- Carries and drives one wheel of a 375 kg field robot from a bevel gear.
- Datum: z outboard along the axle, from the leg's centre line.
- Bearing 6004 (bore 20) at z -43 to -31; bearing 6206 (bore 30) at z 40 to 56. Both inner rings are pressed on, the 6206 from the wheel's end.
- Bevel gear: bore 30.024, to slide on the 6206's ground seat, z -4 to 36, with a 1 mm shim inboard of it that sets the mesh. It pushes outboard, through a spacer ring, on the 6206.
- Lip seal for a 30 mm shaft, tolerance h11, at z 59 to 66.
- Wheel hub: bore 25, z 70 to 138; it must come off in the field.
- Gear and hub have keyways for 8 x 7 mm keys.
- Wheel's middle at z = 100, tread radius 325 mm. Loads: 1.84 kN upward in a bump, or 0.92 kN upward with 0.46 kN sideways at the tread.
- Torque 200 N m peak.
- 200 a year.

The sideways push is the hard case. Where the wheel's keyway begins, 8.5 mm into the hub, it gives 0.46 kN x 325 mm plus 0.92 kN x 21.5 mm, 169 N m in all. On 25 mm less the keyway that is about 135 MPa, with 72 MPa of shear from the torque. Tempered 42CrMo4 bears this easily. At about 30 HRC, though, it is too soft for a seal's lip in field dirt, which wants about 55 HRC, so the track is induction-hardened to at least that from z 58 to 67 before it is ground.

The axle is turned from bar, 180 mm long. A 38 mm collar locates the shim and the gear from inboard. From there the diameters only fall towards the wheel, so gear, 6206 and hub go on from that end.

The bearing seats are ground 0.012 mm oversize for a press fit. The seal's track is ground to 29.9 mm, inside h11, so the 6206 passes over it without scoring it. The track's lead-in falls only to 28.9 mm, and a 30 mm seal wants about 27.5 mm, but a deeper one would leave the hub too little shoulder. So the seal goes on over a greased taper sleeve, slipped on the wheel's seat before the key is put in. The sleeve grows from 27 mm to 29.2 mm where it meets the shoulder, 0.15 mm proud of the edge all round, so the lip can't catch there. It comes off again before the wheel goes on.

The wheel's key is 50 mm long and the gear's 36 mm; the keyways' flanks see 95 and 119 MPa. The axle ends 1 mm inside the hub, and an M10 thread in its end lets a screw and washer pull the hub against the shoulder.

The part in FreeCAD (millimetres):

```python
"""Axle."""

import math

import FreeCAD as App
import Part
from FreeCAD import Vector

PITCH = {3: 0.5, 4: 0.7, 5: 0.8, 6: 1.0, 8: 1.25, 10: 1.5}  # ISO 261 coarse
TAP_DRILL = {4: 3.3, 5: 4.2, 6: 5.0, 8: 6.8, 10: 8.5}
EDGE = 0.5  # lead-in chamfer
WHEEL_OUT = 100
B6004 = (20, 42, 12)
B6206 = (30, 62, 16)
SEAT_FIT = 0.012
INNER_BEARING_Z = -43
OUTER_BEARING_Z = 40
AXLE_SEAL = (30, 47, 7)
SEAL_TRACK_D, TRACK_LEAD_IN = AXLE_SEAL[0] - 0.1, 1.5  # within the seal's h11, and clear of the bearing that passes over it
MESH_SHIM = (30, 42, 1)
CROWN_Z, CROWN_L, AXLE_COLLAR = -4, 40, (38, 6)
COLLAR_FACE = CROWN_Z - MESH_SHIM[2]
AXLE_WAIST_D, WHEEL_SEAT_D = 25, 25
KEY_W = 8
KEY_H = 7
KEY_DEPTH = 4
CROWN_KEY_L = 36
WHEEL_KEY_L = 50
HUB_IN = -30
HUB_OUT = 38
AXLE_END = WHEEL_OUT + HUB_OUT - 1
AXLE_THREAD = 22


def revolved(points):
    """(radius, z) corners, revolved about Z."""
    corners = [Vector(r, 0, z) for r, z in points]
    section = Part.Face(Part.makePolygon(corners + corners[:1]))
    return section.revolve(Vector(0, 0, 0), Vector(0, 0, 1), 360)


def tapped_depth(d, thread):
    """How deep the tap drill goes at full diameter."""
    return thread + 3 * PITCH[d]


def tapped_hole(d, thread):
    """A blind thread below z = 0, with the tap drill's run-on and point."""
    r, depth = TAP_DRILL[d] / 2, tapped_depth(d, thread)
    return revolved([(0, 0), (d / 2, 0), (d / 2, -thread), (r, -thread), (r, -depth), (0, -depth - r / math.tan(math.radians(59)))])


def key_slot(x, middle, length):
    """A round-ended keyway along Z, cut outwards from its floor at x."""
    r = KEY_W / 2
    low, high = middle - length / 2 + r, middle + length / 2 - r
    a, b = Vector(x, -r, low), Vector(x, -r, high)
    c, d = Vector(x, r, high), Vector(x, r, low)
    outline = Part.Wire([
        Part.LineSegment(a, b).toShape(),
        Part.Arc(b, Vector(x, 0, high + r), c).toShape(),
        Part.LineSegment(c, d).toShape(),
        Part.Arc(d, Vector(x, 0, low - r), a).toShape(),
    ])
    return Part.Face(outline).extrude(Vector(KEY_H, 0, 0))


WHEEL_SEAT_Z = WHEEL_OUT + HUB_IN
AXLE_KEYS = [(B6206[0], CROWN_Z + CROWN_L / 2, CROWN_KEY_L), (WHEEL_SEAT_D, (WHEEL_SEAT_Z + AXLE_END) / 2, WHEEL_KEY_L)]  # seat, middle, length
TRACK_Z = OUTER_BEARING_Z + B6206[2]  # the seal's track is induction-hardened to at least 55 HRC from z 58 to 67, then ground
JOURNALS = [(B6004[0] + SEAT_FIT, INNER_BEARING_Z, INNER_BEARING_Z + B6004[2]), (B6206[0] + SEAT_FIT, COLLAR_FACE, TRACK_Z), (SEAL_TRACK_D, TRACK_Z, WHEEL_SEAT_Z)]  # ground: diameter, from, to
SLIP = 0.03

collar_z = COLLAR_FACE - AXLE_COLLAR[1]
waist_z = JOURNALS[0][2]
inner, outer, track = [d / 2 for d, start, end in JOURNALS]
waist, collar, wheel = AXLE_WAIST_D / 2, AXLE_COLLAR[0] / 2, (WHEEL_SEAT_D - SLIP) / 2
axle = revolved([
    (0, INNER_BEARING_Z),
    (inner - EDGE, INNER_BEARING_Z),
    (inner, INNER_BEARING_Z + EDGE),
    (inner, waist_z),
    (waist, waist_z),
    (waist, collar_z),
    (collar, collar_z),
    (collar, COLLAR_FACE),
    (outer, COLLAR_FACE),
    (outer, TRACK_Z),
    (track, TRACK_Z),
    (track, WHEEL_SEAT_Z - TRACK_LEAD_IN),  # its lead-in is short: the seal goes on over a taper sleeve, 29.2 across at the shoulder
    (track - EDGE, WHEEL_SEAT_Z),
    (wheel, WHEEL_SEAT_Z),
    (wheel, AXLE_END - EDGE),
    (wheel - EDGE, AXLE_END),
    (0, AXLE_END),
])
for seat, middle, length in AXLE_KEYS:
    axle = axle.cut(key_slot(seat / 2 - KEY_DEPTH, middle, length))
axle = axle.cut(tapped_hole(10, AXLE_THREAD).translated(Vector(0, 0, AXLE_END)))

result = axle
Part.show(result)
```
